- This part ends the upper arm of a surgical microscope stand. It joins the arm's tube to the pivot from which the head hangs.
- Datum: the pivot axis, at the middle of the part's width.
- Pivot: two ball bearings 17 × 30 × 7 mm, lying from 33 to 40 mm on each side of the middle. They run on pins held in a fork with 88 mm between its cheeks.
- On each side a spring washer, 32 to 42 mm across, presses on the face at 40 mm.
- Tube: aluminium, 65 mm outside, 3 mm wall. The socket's mouth is centred 140 mm back toward the arm and 68 mm above the pivot; the tube slopes down toward the pivot at 11.5°.
- A cable liner, 14 mm thick, leaves the tube and bends downward on a 50 mm radius.
- Load: up to 40 kg at the pivot. The tube must not turn or slip.
- 300 a year, wiped with disinfectant.

A hollow elbow with a sloping socket suits a casting, and at 300 a year a sand pattern with a core is the right scale. A356 gives a light part at the far end of the arm, where every kilogram must be balanced.

The outside is split on its middle plane with 1.5° of draft. A core leaves a way from tube to underside, 36 mm round just past the tube and 40 mm wide below, so the liner can take its bend.

Only the working faces are machined. Bosses about 45 mm across carry 3 mm of stock and are faced to ±40 mm, which gives each 42 mm spring washer a full seat. The bearing seats are bored 7 mm deep.

The tube enters 45 mm into a 65.2 mm bore, and the 0.2 mm is for adhesive. The collar is 81 mm across, about 8 mm of wall behind its bevelled mouth. Two 8 mm dowels, 10 and 22 mm in from the mouth, fix the tube's angle and hold it should the bond fail. Their holes get their last ream through both parts together.

CAD program (CadQuery, mm):

```python
"""Tip socket. The origin is on the pivot axis, at mid width; x points away from the arm, y up and z along the pivot."""

import math
import cadquery as cq

ARM, ARM_RISE = 1012, 3  # elbow to tip, and its angle
DRAFT = 1.5  # of sand castings
STOCK = 3  # on their machined faces
LEAD_IN = 0.5
PRESS = 0.04
BEARINGS = {"6903": (17, 30, 7)}  # bore, outside, width


def polar(origin, r, angle):
    return origin[0] + r * math.cos(math.radians(angle)), origin[1] + r * math.sin(math.radians(angle))


TIP = polar((0, 0), ARM, ARM_RISE)  # from the elbow


def belt(circles):
    """The outline of a belt round circles (x, y, r), taken counter-clockwise."""
    pairs = list(zip(circles, [*circles[1:], circles[0]]))
    angles = [math.degrees(math.atan2(b[1] - a[1], b[0] - a[0]) - math.acos((a[2] - b[2]) / math.dist(a[:2], b[:2]))) for a, b in pairs]
    path = cq.Workplane("XY")
    for k, a in enumerate(circles):
        came, goes = angles[k - 1], angles[k]
        sweep = (goes - came) % 360
        start, middle, end = [polar(a, a[2], came + sweep * t) for t in (0, 0.5, 1)]
        path = path.lineTo(*start) if k else path.moveTo(*start)
        path = path.threePointArc(middle, end)
    return path.close()


def revolved(plane, profile):
    """A solid of revolution about the plane's y through corners (d, y)."""
    return cq.Workplane(plane).polyline([(d / 2, y) for d, y in profile]).close().revolve(360, (0, 0, 0), (0, 1, 0))


def housing(name):
    """The bore for a bearing's outer ring, N7."""
    return round(BEARINGS[name][1] - PRESS / 2, 2)


def pinned(d):
    """The reamed hole for a hardened dowel pin."""
    return round(d - PRESS / 2, 2)


TUBE_D, TUBE_WALL, TUBE_R, TUBE_GRIP = 65, 3, 1630, 45
TUBE_START, TUBE_ANGLES = (124, 98), (15, -11.5)  # mouth of the elbow's socket, and the slopes of the tube's ends
TUBE_END = polar(TUBE_START, 2 * TUBE_R * math.sin(math.radians(TUBE_ANGLES[0] - TUBE_ANGLES[1]) / 2), sum(TUBE_ANGLES) / 2)
TIP_COLLAR = 81
TIP_R = 38
TIP_HALF = 40
TUBE_PIN, TUBE_PIN_Z = 8, (-10, -22)  # two dowels clock the tube in each socket and hold it there; their holes are reamed through socket and tube together
TIP_MOUTH = cq.Plane(  # its y points out of the socket, along the tube
    origin=(TUBE_END[0] - TIP[0], TUBE_END[1] - TIP[1], 0),
    xDir=(*polar((0, 0), 1, 270 + TUBE_ANGLES[1]), 0),
    normal=(0, 0, -1),
)


def spot(y):
    """The point on the socket's axis at this height from its mouth."""
    return TIP_MOUTH.toWorldCoords((0, y, 0)).toTuple()


def collar(d, neck, depth):
    """The socket for the tube; its mouth is cast as a cone, and faced."""
    return (
        revolved(TIP_MOUTH, [(0, STOCK), (TUBE_D - 6, STOCK), (d - 6, 0), (d, -2), (d, -24), (neck, -34), (neck, -depth), (0, -depth)])
        .edges(cq.NearestToPointSelector(spot(-2))).fillet(3)
        .edges(cq.NearestToPointSelector(spot(-24))).fillet(8)
    )


def tip_skin():
    pivot_boss = cq.Workplane("XY", origin=(0, 0, 30)).circle(46 / 2).extrude(TIP_HALF + STOCK - 30, taper=DRAFT)
    return (
        belt([(0, 0, TIP_R), (*spot(-72)[:2], 35)])
        .extrude(TIP_HALF - 3, taper=DRAFT)
        .faces(">Z").edges().fillet(14)
        .union(pivot_boss)
        .mirror("XY", union=True)
        .union(collar(TIP_COLLAR, 75, 70))
    )


def tip_room():
    """The cable's way from the tube down to the swivel."""
    outlet = (
        cq.Workplane("XY")
        .polyline([(0, 0), (-45, 30), (-85, -19), (-30, -65), (60, -65), (60, 0)]).close()
        .extrude(20, taper=DRAFT)
    )
    way = revolved(TIP_MOUTH, [(0, 30), (TUBE_D - 7, 30), (TUBE_D - 7, -TUBE_GRIP + 3), (36, -TUBE_GRIP - 14), (36, -100), (0, -100)])
    return (
        belt([(0, 0, 31), (*spot(-88)[:2], 22)])
        .extrude(20, taper=DRAFT)
        .union(outlet)
        .mirror("XY", union=True)
        .union(way)
    )


# pivot bore, bearing seat with its lead-in, and the faced boss
ring = housing("6903")
pivot = revolved(cq.Plane.named("XZ"), [
    (0, 0), (24, 0), (24, TIP_HALF - 7), (ring, TIP_HALF - 7), (ring, TIP_HALF - LEAD_IN),
    (ring + 2 * LEAD_IN, TIP_HALF), (50, TIP_HALF), (50, 50), (0, 50),
]).mirror("XY", union=True)

# faced mouth, and the tube's seat
tube = TUBE_D + 0.2
tube_seat = revolved(TIP_MOUTH, [
    (0, 10), (90, 10), (90, 0), (tube + 2 * LEAD_IN, 0), (tube, -LEAD_IN), (tube, -TUBE_GRIP), (0, -TUBE_GRIP),
])

tube_pin_holes = (
    cq.Workplane("XY", origin=(0, 0, TUBE_WALL + 2 - TUBE_D / 2))
    .pushPoints([spot(y)[:2] for y in TUBE_PIN_Z])
    .circle(pinned(TUBE_PIN) / 2)
    .extrude(-15)
)

result = tip_skin().cut(tip_room()).cut(pivot).cut(tube_seat).cut(tube_pin_holes)
```
